Twelve 0.2 ml tubes, 21 mm long with a 17° cone, are to hang at 9 mm pitch from the left edge of a moving plate carrier. Measured from that edge, the carrier's top and the middle of its plate places, the tip row stops over a line 3.7 mm outside the edge. M3 threads lie 10 mm inside it, 49.75 mm each way from the middle. The carrier's top edges have 0.8 mm chamfers. Reliefs aside, one plate recess begins 5.05 mm inside the edge and spans from 44.2 mm in front to 43.5 mm behind; another begins 16.1 mm inside. A trough passes 23 mm below the carrier's top, and 15.5 mm is free outside the edge. Tips driven down by mistake press with an estimated 80 N in all. Tubes go in and out by hand, and the part is wiped with 70% alcohol. Make 400 a year.

The tubes hang outside the carrier, so their bodies need no holes in it. The rack is a 4 mm plate, 110 mm long, milled from 6061 aluminium and anodised. With its top 4 mm above the carrier, a 21 mm tube ends at least 6 mm above the trough.

Each seat has the tube's own 17° cone, 5.8 mm across at the top face, so the tube centres itself. A 45° lead-in, 7.2 mm wide, helps the hand find it and still leaves 3.2 mm of cone.

Between its ends the rack reaches only 5 mm onto the carrier, just short of the first recess. Ears 10.5 mm long at both ends run 15.5 mm in, past the ends of that recess and short of the other one, and hold the countersunk M3 screws. If the tips press with 80 N, the rack tips about the inner side of the edge's chamfer, and each screw holds about 80 x (3.7 + 0.8) / (10 - 0.8) / 2 = 20 N.

The model, in OpenSCAD:

```openscad
// Tube rack, drawn where it stands in the machine: the carrier's left edge is at x = 20.5,
// the middle of its plate places at y = 104 and its top at z = 73.

$fn = 96;

ROW_Y = 104;
CARRIER_Z = [66, 73];
RACK_X = [12, 25.5, 36];
RACK_L = 110;
RACK_EAR = 10.5;
RACK_T = 4;
TUBE_X = 16.8;
TUBES = 12;
TUBE_PITCH = 9;
TUBE_MOUTH = 5.8;
TUBE_CONE = 17;
TUBE_SINK = 7.2;
SCREW = 3;
CLEAR = 3.4;
SUNK = 6.72;
BOTH = [-1, 1];
eps = 0.01;

function unit(v) = v / norm(v);

// Arc that rounds the square corner p between its neighbours a and b.
function arc(a, p, b, r) =
    let (u = unit(a - p), w = unit(b - p), n = $fn / 4)
    [for (i = [0 : n]) p + r * (u * (1 - sin(90 * i / n)) + w * (1 - cos(90 * i / n)))];

// A face through square corners [u, v, radius].
module outline(corners) {
    n = len(corners);
    points = [for (c = corners) [c[0], c[1]]];
    polygon([
        for (i = [0 : n - 1])
            each arc(points[(i + n - 1) % n], points[i], points[(i + 1) % n], corners[i][2])
    ]);
}

module drilled(d, depth) {
    translate([0, 0, -depth - eps])
        cylinder(d = d, h = depth + 2 * eps);
}

// The cone keeps its slope where it runs past its two ends.
module coned(d, small, depth) {
    over = eps * (d - small) / depth;
    translate([0, 0, -depth - eps])
        cylinder(d1 = small - over, d2 = d + over, h = depth + 2 * eps);
}

// Clearance holes for ISO 10642 screws.
module countersunk(depth) {
    drilled(CLEAR, depth);
    coned(SUNK, SCREW, (SUNK - SCREW) / 2);
}

module rack() {
    left = RACK_X[0];
    waist = RACK_X[1];
    ear = RACK_X[2];
    front = ROW_Y - RACK_L / 2;
    back = ROW_Y + RACK_L / 2;
    top = CARRIER_Z[1] + RACK_T;

    difference() {
        translate([0, 0, CARRIER_Z[1]])
            linear_extrude(RACK_T)
                outline([
                    [left, front, 3], [ear, front, 3],
                    [ear, front + RACK_EAR, 2], [waist, front + RACK_EAR, 2.5],
                    [waist, back - RACK_EAR, 2.5], [ear, back - RACK_EAR, 2],
                    [ear, back, 3], [left, back, 3]
                ]);

        for (k = [0 : TUBES - 1])
            translate([TUBE_X, ROW_Y + (k - (TUBES - 1) / 2) * TUBE_PITCH, top]) {
                coned(TUBE_MOUTH, TUBE_MOUTH - 2 * RACK_T * tan(TUBE_CONE / 2), RACK_T);  // cone of a 0.2 ml tube
                coned(TUBE_SINK, TUBE_SINK - 3, 1.5);
            }

        for (side = BOTH)
            translate([30.5, ROW_Y + side * (RACK_L - RACK_EAR) / 2, top])
                countersunk(RACK_T);
    }
}

rack();
```
